Design the pinion that takes the crown's turning round a right angle in a watch. It runs loose on the stem. Distances along the stem are in mm from the movement's centre.

- Stem: 1.35 across here.
- Crown wheel: 45 teeth, module 0.238, 0.50 thick, its near face 1.60 from the stem's axis. Its teeth lie between 14.91 and 15.51 on the stem's line. It turns once for three turns of the crown.
- Sliding pinion, inward of this part: 2.50 across, pressed outward by a spring. Its end has ten saw teeth with a 17° slope, about 14.80. It must drive when the crown turns clockwise and ride over when it turns back.
- Room: 4.6 across from 14.9 to 15.9, 3.0 across further in. The outer wall has a 1.50 hole for the stem.
- Torque 10 N mm; the shop can mould metal.
- 100,000 a year.

Two sets of teeth on different faces would mean two cutting operations on a tiny piece. Moulding forms both at once, so it is 420 stainless steel, moulded and then hardened against wear.

A third of 45 gives 15 teeth at the wheel's module. Their tips are 4.09 across and so reach 0.44 into the wheel's 0.50 thickness. They run from 15.05 to 15.70 and cover the wheel's tips. Flanks are parallel for a stout root, since each tooth may carry 10/1.78 = 5.6 N.

The inner end is a 2.5 mm round with ten matching saw teeth: steep sides to drive, 17° slopes to ride over. They are about 0.24 high at the rim.

The spring pushes the pinion outward, so a 2.1 hub runs on beyond the teeth to 15.88 and takes that thrust on the wall. The teeth themselves stay 0.2 clear. The bore is 1.45, with 0.1 of play on the stem.

The part in CadQuery (millimetres):

```python
"""Winding pinion."""

from math import atan2, cos, degrees, dist, hypot, radians, sin, tan
import cadquery as cq


def polar(r, angle, about=(0, 0)):
    return about[0] + r * cos(radians(angle)), about[1] + r * sin(radians(angle))


SHAKE = 0.02
BARREL = (8.25, -4.5)
WINDING = (1.3, 1.1, 1.4)
WINDING_N = 15
CROWN_N = 45
RATCHET_N = 38
CROWN_WHEEL = (0, -9.9)
WINDING_M = 2 * dist(CROWN_WHEEL, BARREL) / (CROWN_N + RATCHET_N)
STEM_D = 1.45
COLLAR = 15.9
CLUTCH_D, CLUTCH_N, CLUTCH_SLOPE, CLUTCH_LASH, CLUTCH_H, CLUTCH, WINDING_TEETH, WINDING_HUB_D = 2.5, 10, 17, 3, 0.3, 14.8, (15.05, 15.7), 2.1


def ogival(count, module, form, z0, z1):
    """Watch teeth with ogival tips; one lies on -y. Flanks are parallel, for a stout root."""
    width, addendum, dedendum = (module * f for f in form)
    r = module * count / 2
    half, root, tip = degrees(width / 2 / r), r - dedendum, r + addendum
    foot = half * r / root

    # Middle of the arc that leaves the flank tangentially and ends at the tip
    x0, y0 = polar(root, foot)
    x1, y1 = polar(r, half)
    flank = degrees(atan2(y1 - y0, x1 - x0))
    chord = degrees(atan2(-y1, tip - x1))
    reach = hypot(tip - x1, y1) / 2 / cos(radians((flank - chord) / 2))
    xm, ym = polar(reach, (flank + chord) / 2, (x1, y1))
    mid_r, mid = hypot(xm, ym), degrees(atan2(ym, xm))

    wheel = cq.Workplane("XY", origin=(0, 0, z0)).moveTo(*polar(root, -90 - foot))
    for k in range(count):
        a = 360 * k / count - 90
        if k:
            wheel = wheel.lineTo(*polar(root, a - foot))
        wheel = (
            wheel.lineTo(*polar(r, a - half))
            .threePointArc(polar(mid_r, a - mid), polar(tip, a))
            .threePointArc(polar(mid_r, a + mid), polar(r, a + half))
            .lineTo(*polar(root, a + foot))
        )
    return wheel.close().extrude(z1 - z0)


def clutch():
    """Gaps between the saw teeth on the lower end face. The teeth drive when the crown turns clockwise, and ride over when it turns back."""
    rise = tan(radians(CLUTCH_SLOPE))
    slope = (
        cq.Workplane("YZ")
        .polyline([(-1, -1), (1, -1), (1, -rise), (-1, rise)])
        .close()
        .extrude(CLUTCH_D)
    )
    tooth = (
        cq.Workplane("XY", origin=(0, 0, -1))
        .polyline([(0, 0), polar(CLUTCH_D, -180 / CLUTCH_N), polar(CLUTCH_D, 180 / CLUTCH_N)])
        .close()
        .extrude(2)
        .intersect(slope)
        .translate((0, 0, CLUTCH + SHAKE))
    )
    return [
        tooth.rotate((0, 0, 0), (0, 0, 1), 360 * k / CLUTCH_N - CLUTCH_LASH / 2)
        for k in range(CLUTCH_N)
    ]


base = CLUTCH - CLUTCH_H
result = (
    cq.Workplane("XY", origin=(0, 0, base))
    .circle(CLUTCH_D / 2)
    .extrude(WINDING_TEETH[0] - base)
    .union(
        cq.Workplane("XY", origin=(0, 0, WINDING_TEETH[0]))
        .circle(WINDING_HUB_D / 2)
        .extrude(COLLAR - SHAKE - WINDING_TEETH[0])
    )
    .union(ogival(WINDING_N, WINDING_M, WINDING, *WINDING_TEETH))
    .faces(">Z")
    .workplane(origin=(0, 0, 0))
    .hole(STEM_D)
)
for gap in clutch():
    result = result.cut(gap)
```
